A small brushed motor drives a toy robot's boot through a train of spur gears. This is the first gear, on the motor's shaft.

Requirements, with heights from the motor's face:

- Reduction of 2.6 to 1 into a glass-filled nylon wheel: 26 teeth, module 0.5, 20 degrees, profile shift -0.1, at 9.1 mm between axes. That wheel occupies heights 1.7 to 3.9.
- Shaft: 2 mm steel, 9.5 mm long, knurled to 2.08 mm between heights 3 and 9. The gear must not slip on it.
- The gearbox floor is at height 1.6 and its roof at 14.5.
- 9,000 rpm unloaded, 6 mN m at stall, either direction.
- Greased, closed case.
- 120,000 a year.

A ratio of 2.6 against 26 teeth means ten teeth. Unshifted, the pair would sit at 9.0 mm, so a shift of +0.3 here with the wheel's -0.1 makes up the 9.1 mm. The shift also thickens the roots, which are thin on so small a gear.

Stall torque puts 6 / 2.5 = 2.4 N on a tooth, a light load. I choose acetal for quiet running against glass-filled nylon, and mould the gear, since a cut one would gain nothing at this load.

It is 4.4 mm long, twice the wheel's width. The extra length is for the shaft: the knurl begins at height 3, above most of the mesh, and a gear only as wide as the wheel would have just 1.1 mm of it. Seated at height 1.9, this one has 3.3 mm of knurl biting into its 1.99 mm bore. About 1 mm of wall remains between bore and tooth roots.

The model, in OpenSCAD:

```openscad
// Motor pinion. z = 0 is its end toward the motor, at height 1.9.

$fn = 96;

REACH = 70;  // length of the bore's cutter, well past both ends of the gear
MODULE = 0.5;
SHIFT = 0.3;
BACKLASH = 0.05;
PINION = 10;
FACE = 2.2;
PIN = 2;
SNUG = 0.01;
TIGHT = PIN - SNUG;
STEPS = 12;  // facets along each flank

function polar(radius, angle) = radius * [cos(angle), sin(angle)];

function involute(a) = tan(a) - a * PI / 180;

// Points of the arc from a through b to c, less than half a turn.
function arc(a, b, c) =
    let (
        p = b - a,
        q = c - a,
        centre = a + [q.y * (p * p) - p.y * (q * q), p.x * (q * q) - q.x * (p * p)] / (2 * cross(p, q)),
        u = a - centre,
        v = c - centre,
        start = atan2(u.y, u.x),
        sweep = atan2(cross(u, v), u * v)
    )
    [for (i = [0:STEPS]) centre + polar(norm(u), start + sweep * i / STEPS)];

// The outline of an involute spur gear, 20 degrees, with a tooth on +x.
module teeth(count, size = MODULE, shift = 0) {
    angle = 20;
    pitch = size * count / 2;
    root = pitch - size * (1.25 - shift);
    tip = pitch + size * (1 + shift);
    middle = (root + tip) / 2;

    function half(r) = 180 / PI * ((PI * size / 2 + 2 * shift * size * tan(angle) - BACKLASH) / (2 * pitch)
        + involute(angle) - involute(acos(min(pitch * cos(angle) / r, 1))));
    function flank(k, way, r) = polar(r, 360 * k / count + way * half(r));

    polygon([
        for (k = [0:count - 1])
            each concat(
                arc(flank(k, -1, root), flank(k, -1, middle), flank(k, -1, tip)),
                arc(flank(k, 1, tip), flank(k, 1, middle), flank(k, 1, root))
            )
    ]);
}

module motor_pinion() {
    difference() {
        linear_extrude(2 * FACE) teeth(PINION, MODULE, SHIFT);
        cylinder(d = TIGHT, h = REACH, center = true);
    }
}

motor_pinion();
```
